Sixteen fine signal wires and their drains are soldered to a small circuit card inside a cable plug, and this part must keep handling and vibration from breaking the joints. The card is 1.0 mm thick and 11.8 mm wide. Measured forward from its rear edge, the joints lie at 7.0 to 8.5 mm, the pairs' foil ends at 6.3 mm, and each card edge has a half-round notch of 1.2 mm diameter at 6.0 mm. Four pairs, each 1.4 x 0.7 mm, lie on each face at 1.5 and 4.5 mm either side of the centre, and a holder for them ends 2.8 mm from the rear edge. The shell leaves 13.7 mm of width, 1.4 mm above the card and 2.8 mm below; the solder must not remelt, the signals run at 10.3 Gb/s, service reaches 70 C; 200,000 a year.

Glue over each joint would be slow and uneven, so the joints are moulded in. Low-density polyethylene flows at about 170 C and low pressure, which is below the melting point of common solders and gentle on 0.25 mm wires. Its low permittivity also disturbs fast signals less than most plastics.

The block runs from 4.5 to 10 mm ahead of the card's rear edge. That covers the bare wires and 1.8 mm of foil-wrapped pair, so a tug on a pair reaches the plastic before the solder. It stands 1.3 mm off each face, which puts 0.6 mm over the pairs and stays inside the 1.4 mm above.

At 13.2 mm wide it wraps 0.7 mm round each card edge and fills the two notches, which lock it lengthways. It parts at the card's middle plane, with 1 degree of draft each way.

The model, in CadQuery:

```python
"""Joint overmould, about its own middle. x runs rearward; the places below are counted from the plug's tip, which puts the card's rear edge at 30."""

import cadquery as cq

CARD_T = 1
EDGE_R, CORNER_R, PLAY = 0.3, 0.5, 0.1
DRAFT = 0.5
PAIR_W, PAIR_T, PAIR_X = 1.4, 0.7, 23.7
LANES = (1.5, 4.5)  # a pair's place on the card
WIRE_D, BARE_L, STRIPPED_L, DRAIN_Y = 0.25, 1.5, 0.7, 1.1
CARD_END, TAIL_X, CARD_TAIL_W = 30, 18.5, 11.8
POTTING, POTTING_W, POTTING_H = (20, 25.5), 13.2, 1.3
POTTING_KEY_X, POTTING_KEY_D = 24, 1.2


def make_card():
    """The card's tail, about its mid-plane."""
    bottom = cq.Workplane("XY", origin=(0, 0, -CARD_T / 2))
    # notches to key the overmould
    keys = (
        bottom.pushPoints([(POTTING_KEY_X, CARD_TAIL_W / 2), (POTTING_KEY_X, -CARD_TAIL_W / 2)])
        .circle(POTTING_KEY_D / 2)
        .extrude(CARD_T)
    )
    return (
        bottom.center((TAIL_X + CARD_END) / 2, 0)
        .rect(CARD_END - TAIL_X, CARD_TAIL_W)
        .extrude(CARD_T)
        .cut(keys)
    )


def make_pair_ends():
    # the cable's eight foil-wrapped pairs, four to each face of the card
    foil = (
        cq.Workplane("YZ", origin=(PAIR_X, 0, (CARD_T + PAIR_T) / 2))
        .pushPoints([(lane, 0) for lane in LANES])
        .slot2D(PAIR_W, PAIR_T)
        .extrude(CARD_END - PAIR_X)
    )
    # insulation bared of its foil, two conductors, and the drain led out beside them; all drawn square
    face = cq.Workplane("XY", origin=(PAIR_X, 0, CARD_T / 2))
    on_face = (True, True, False)
    insulation = face.pushPoints([(-STRIPPED_L / 2, lane) for lane in LANES]).box(
        STRIPPED_L, PAIR_W - 2 * PLAY, 2 * WIRE_D, centered=on_face
    )
    wires = face.pushPoints(
        [
            ((WIRE_D - BARE_L - STRIPPED_L) / 2, lane + wire)
            for lane in LANES
            for wire in (PAIR_T / 2, -PAIR_T / 2, -DRAIN_Y)
        ]
    ).box(BARE_L + STRIPPED_L + WIRE_D, WIRE_D, WIRE_D, centered=on_face)
    drains = face.pushPoints([(WIRE_D / 2, lane - DRAIN_Y + WIRE_D) for lane in LANES]).box(
        WIRE_D, 2 * WIRE_D, WIRE_D, centered=on_face
    )
    return (
        foil.union(insulation)
        .union(wires)
        .union(drains)
        .mirror("XZ", union=True)
        .mirror("XY", union=True)
    )


def soldered_card():
    """Card and pairs, about the middle of the joint overmould."""
    return make_card().union(make_pair_ends()).translate((-sum(POTTING) / 2, 0, 0))


# locks the solder joints to the card
outline = cq.Sketch().rect(POTTING[1] - POTTING[0], POTTING_W).vertices().fillet(CORNER_R)
potting = (
    cq.Workplane("XY")
    .placeSketch(outline)
    .extrude(CARD_T / 2 + POTTING_H, taper=2 * DRAFT)
    .faces(">Z")
    .edges()
    .fillet(EDGE_R)
    .mirror("XY", union=True)
    .cut(soldered_card())
)

result = potting
```
